- Lights up a toy robot's chest: two blue windows, each with one LED behind it, which should glow evenly.
- Datum: the lower of two bosses in the shell, on the middle plane. Depths count forward from the shell's rear joint.
- Shell: 2 mm wall, its front about 28 mm deep at the middle. The mirrored windows run from 2.1 to 29.3 mm off the middle and from 2 to 28 mm up. Behind, their inner and lower edges are rounded to 0.8 mm.
- Bosses: 4.8 mm across, at heights 0 and 18, ending at depth 20.5. The windows' inner sides cut the upper one to flats 4.3 mm apart. A board 25 mm square screws onto them from behind.
- A fixed rib, 1.6 x 3 mm, ends at depth 17.1 behind each window's outer end, 28.8 mm out and 16 mm up.
- A child's thumb presses anywhere on a window with 30 N.
- 200,000 a year.

Light-scattering polystyrene, dyed blue and injection moulded, is cheap, but it cracks if it bends far. The shape has to allow for that.

Both panes sit on one flange, about 1.3 mm thick, that runs behind the shell's bar between the windows. One piece is then fitted instead of two, and no pane can fall out forwards. Each pane is 1.7 mm thick and stands 0.5 mm proud of the shell.

Two sleeves slip over the bosses and end level with them, so the board, once screwed on, holds the lens too, with 0.04 mm of play as drawn. A thumb on an outer end would bend the bridge in the middle. So each end has a flat at depth 17.4, which meets the rib after 0.3 mm. Inside corners at the panes' roots and in their hollows have a 0.6 mm radius. So do the corners where the sleeves stand on the flange, trimmed where the flange ends sooner. Those beside the two flats have 0.3 mm, which leaves 4 - 2 x 0.3 = 3.4 mm of flat for the 3 mm rib. Polystyrene would crack from such corners if they were sharp.

Pyramids 0.2 mm deep, on a 2.1 mm diamond grid on the inner face, spread the LED's spot, but too little. Their faces slope 19.5 degrees and turn the light by under 13, which 6 mm from the board widens the spot by only about 1.3 mm each way. In a clear grade, a window 27 mm wide would then show a bright dot, not an even glow. So the polystyrene is a light-scattering grade, which is less bright. One LED per window is still too few: 12 mm to its side, a pane 6 mm ahead gets only (36 / 180)² = 4% of the light that falls straight ahead. A thin pane can't even that out, so with one LED per window and a board 25 mm square the glow isn't even, and the brief's need is missed. The lead engineer must choose: leave each window brightest at its LED, or let the board's designer make the board about 46 mm wide and 28 mm high, its lower corners cut off to clear the flange, with up to nine LEDs behind each window, 8 mm apart. Halfway between two of those, a pane 6 mm ahead gets 2 x (36 / 52)² = 96% of the light that one LED sheds straight ahead. But the panes curve back, to about 4 mm ahead of the outermost LEDs, and halfway between two of those they get only 2 x (16 / 32)² = 50%. The panes' outer ends lie beyond the last LEDs, too, so samples lit by such a board must show whether the glow is then even. The outside stays smooth.

The part in CadQuery (millimetres):

```python
"""Chest lens, of light-scattering blue polystyrene, in the robot's own axes: -y is forward and z is up. The datum boss is at x = 0, z = 100, and the shell's rear joint at y = 0."""

import math
import cadquery as cq

WALL = 2  # of the shell
DRAFT = 0.7
SHUT_OFF = 4  # degrees that a notch's edge leans, where the mould's halves shut on each other
ROOT_R = 0.6  # inside corners at the panes' and sleeves' roots and in the panes' hollows
BOSS_D = 4.8
SLEEVE_D = 7.6  # round a boss; this lens's sleeves are made 0.4 less
DIAMOND, DIAMOND_DEPTH = 2.1, 0.2  # spacing and depth of the pyramids behind the panes
TRUNK = [(39.5, 4, 8, 3, 2.2), (40.5, 9, 14, 7, 2.2), (43, 15.5, 19, 11.5, 2.2), (47.5, 22.5, 23, 16.5, 2.4), (53.5, 28.7, 25.7, 20, 2.6),
         (60, 33, 27.3, 22.5, 2.8), (67, 35, 28.1, 24, 3), (75, 35.2, 28.3, 24.5, 3), (82, 33.6, 28.2, 24.5, 3), (88, 31.7, 27.7, 24.5, 3),
         (94, 31, 27.3, 24.5, 3), (100, 32, 27.5, 24.5, 3), (106, 34.4, 28, 24.5, 3), (113, 35.8, 28.2, 24.5, 3), (120, 35.8, 27.5, 24, 3),
         (125, 34.3, 25.8, 22.8, 3), (128.3, 30, 23.4, 19.5, 2.8), (130.2, 23, 19, 15, 2.5), (131, 16, 14, 11, 2.2)]
CHEST = [(2.1, 127, 2.5), (25, 127.8, 8), (31.5, 117, 9), (22, 106.5, 20), (10, 102, 10), (2.1, 102.6, 5.5)]
CHEST_FLANGE, CHEST_OPEN = [(7, 96, 4), (22.5, 103, 10), (30.5, 112, 2), (25, 122.8)], 123.4
CHEST_BRIM = [(5, -23.7), (14, -22.6, 20), (22, -19.4, 8), (33, -20.4)]  # x, y where the panes' top edges end, under the windows' edges
CHEST_SCREWS, CHEST_SEAT = [(0, 118), (0, 100)], -20.5
CHEST_LAND = -17.4
LAND_R = 0.3  # inside corners beside the flats; leaves room for the fixed rib
BACKING_W = 3
SHOULDER_Z = 116
SADDLE_X = 26.5
CAP_W = 4.6
CAP_X = SADDLE_X + CAP_W / 2


def front(y=0):
    return cq.Plane.named("XZ", origin=(0, y, 0))


def level(z=0):
    return cq.Plane.named("XY", origin=(0, 0, z))


def both(half):
    """A whole outline from its +x half."""
    return [*half, *((-p[0], *p[1:]) for p in reversed(half) if p[0])]


def flipped(points):
    return [(-p[0], *p[1:]) for p in reversed(points)]


def figure(plane, points):
    """A polygon, with a radius at each corner that names one."""
    corners = [plane.toWorldCoords(p[:2]) for p in points]
    face = cq.Face.makeFromWires(cq.Wire.makePolygon(corners, close=True))
    for corner, (_, _, *radius) in zip(corners, points):
        if any(radius):
            nearest = min(face.Vertices(), key=lambda vertex: (vertex.Center() - corner).Length)
            face = face.fillet2D(radius[0], [nearest])
    return face.outerWire()


def oblong(x0, x1, y0, y1):
    return [(x0, y0), (x1, y0), (x1, y1), (x0, y1)]


def inset(points, by):
    """A convex outline moved inward, its corners' radii lessened by as much."""
    moved = []
    for k, (x, y, *radius) in enumerate(points):
        corner = cq.Vector(x, y)
        u = (corner - cq.Vector(*points[k - 1][:2])).normalized()
        v = (cq.Vector(*points[(k + 1) % len(points)][:2]) - corner).normalized()
        corner = corner + (v - u) * (by / u.cross(v).Length)
        moved.append((corner.x, corner.y, *(max(r - by, 0) for r in radius)))
    return moved


def prism(outlines, y, length, taper=0):
    """Convex outlines drawn forward from y, narrowing by the taper."""
    narrowing = length * math.tan(math.radians(taper))
    solids = [
        cq.Solid.makeLoft([figure(front(y), points), figure(front(y - length), inset(points, narrowing))], True)
        for points in outlines
    ]
    return cq.Workplane(obj=cq.Compound.makeCompound(solids))


def pegs(d, places, root, tip, draft):
    """Pins along y, at (x, z), that are d across at their tips and thicken toward their roots."""
    length = tip - root
    pin = cq.Solid.makeCone(d / 2 + length * math.tan(math.radians(draft)), d / 2, length)
    pins = [pin.moved(cq.Location(cq.Plane((x, root, z), (0.8, 0, -0.6), (0, 1, 0)))) for x, z in places]
    return cq.Workplane(obj=cq.Compound.makeCompound(pins))


def on(*parts):
    """A test for the edges that lie on the surfaces of all these parts."""
    skins = [cq.Compound.makeCompound(part.shells().vals()) for part in parts]

    def test(edge):
        middle = cq.Vertex.makeVertex(*edge.positionAt(0.5).toTuple())
        return all(skin.distance(middle) < 0.01 for skin in skins)

    return test


def squircle(half, ahead, behind, fullness, z):
    """A level section between an ellipse and an oblong, with its seam behind."""
    points = []
    for step in range(3, 35):
        c, s = math.cos(math.pi * step / 16), math.sin(math.pi * step / 16)
        r = (abs(c) ** fullness + abs(s) ** fullness) ** (-1 / fullness)
        points.append(cq.Vector(r * c * half, r * s * (behind if s > 0 else ahead), z))
    return cq.Wire.assembleEdges([cq.Edge.makeSpline(points, periodic=True, parameters=[float(k) for k in range(33)])])


def trunk(grow=0):
    """A smooth solid through level sections (z, half width, ahead, behind, fullness), grown square to its surface."""
    sections = []
    for k, (z, *sizes, fullness) in enumerate(TRUNK):
        below, above = TRUNK[max(k - 1, 0)], TRUNK[min(k + 1, len(TRUNK) - 1)]
        leans = [math.atan2(below[i] - above[i], above[0] - below[0]) for i in (1, 2, 3)]
        rise = grow * math.sin((leans[0] + sum(leans)) / 4)  # the half width counts for both sides
        grown = [size + (grow - rise * math.sin(lean)) / math.cos(lean) for size, lean in zip(sizes, leans)]
        sections.append(squircle(*grown, fullness, z + rise))
    return cq.Workplane(obj=cq.Solid.makeLoft(sections))


def pyramid():
    r = DIAMOND / 2 - 0.05
    rim = [(r, 0, -0.05), (0, r, -0.05), (-r, 0, -0.05), (0, -r, -0.05)]
    sides = [rim, *([rim[k - 1], rim[k], (0, 0, DIAMOND_DEPTH)] for k in range(4))]
    faces = [cq.Face.makeFromWires(cq.Wire.makePolygon([cq.Vector(*p) for p in side], close=True)) for side in sides]
    return cq.Solid.makeSolid(cq.Shell.makeShell(faces))


def diamonds(surface, outlines):
    """A lens's diffusing pattern: a pyramid sunk into its inner face at each point of a diagonal grid within the outlines."""
    region = surface.intersect(prism(outlines, -14, 20)).val()
    box, lines = region.BoundingBox(), []
    for row in range(round(2 * box.zmin / DIAMOND), round(2 * box.zmax / DIAMOND) + 1):
        for column in range(round(2 * box.xmin / DIAMOND), round(2 * box.xmax / DIAMOND) + 1):
            if (row + column) % 2:
                x, z = column * DIAMOND / 2, row * DIAMOND / 2
                lines.append(cq.Edge.makeLine(cq.Vector(x, -40, z), cq.Vector(x, 0, z)))
    skin, pit, pits = surface.faces("%BSPLINE").val(), pyramid(), []
    for line in cq.Compound.makeCompound(lines).intersect(region).Edges():
        at = min(line.startPoint(), line.endPoint(), key=lambda p: p.y)
        way = skin.normalAt(at)
        pits.append(pit.moved(cq.Location(cq.Plane(at, way.cross(cq.Vector(0, 0, 1)), way))))
    return cq.Workplane().newObject(pits)


def chest_outline(grow=0):
    return [inset(CHEST, -grow), inset(flipped(CHEST), -grow)]


def chest_hollow():
    opening = prism([oblong(-33, 33, CHEST_OPEN, 129)], -14, 20, DRAFT)
    return prism(chest_outline(-1.5), -14, 20, DRAFT).union(opening)


def chest_brim():
    """What is cut from behind the panes' top edges, so that they end blunt."""
    outline = figure(level(CHEST_OPEN + 2 * ROOT_R), both([*CHEST_BRIM, (33, -5)]))
    return cq.Workplane(obj=cq.Solid.extrudeLinear(outline, [], cq.Vector(0, 0, 6)))


def chest_lands():
    """What is cut from the rim behind each pane's outer end, so that it meets the fixed rib with a flat."""
    depth = 4
    half = BACKING_W / 2 + 0.5 + depth * math.tan(math.radians(SHUT_OFF))
    squares = [oblong(x - half, x + half, SHOULDER_Z - half, SHOULDER_Z + half) for x in (CAP_X, -CAP_X)]
    return prism(squares, CHEST_LAND + depth, depth, SHUT_OFF).faces("<Y").edges().fillet(LAND_R)


def make_chest_lens():  # both panes on one hidden bridge
    panes = prism(chest_outline(-0.05), -14, 20, DRAFT)

    # the chest panes on their flange, which lies just behind the shell's wall, with their roots rounded
    back = trunk(-WALL - 0.04)
    flange = back.intersect(prism([both(CHEST_FLANGE)], -14, 20, DRAFT))
    lens = trunk(0.5).intersect(panes).union(flange)
    lens = lens.edges().filter(on(back, panes)).fillet(ROOT_R)

    # what is cut from behind the flange; it leaves the sleeves standing, with rounded roots
    inner = trunk(-WALL - 1.3)
    sleeves = pegs(SLEEVE_D - 0.4, CHEST_SCREWS, -30, CHEST_SEAT, DRAFT)
    room = inner.cut(sleeves)
    room = room.edges().filter(on(inner, sleeves)).fillet(ROOT_R)
    lens = lens.cut(room)

    # the panes' hollows
    lining, hollow = trunk(-1.2), chest_hollow()
    lens = lens.cut(lining.intersect(hollow))
    lens = lens.edges().filter(on(lining, hollow)).fillet(ROOT_R)

    lens = lens.cut(chest_brim()).cut(chest_lands())
    lens = lens.cut(pegs(BOSS_D + 0.15, CHEST_SCREWS, -30, CHEST_SEAT + 1, 0.5).cut(panes))
    lens = lens.cut(diamonds(lining, chest_outline(-2.8)))
    return cq.Workplane(obj=lens.val().fix())


result = make_chest_lens()
```
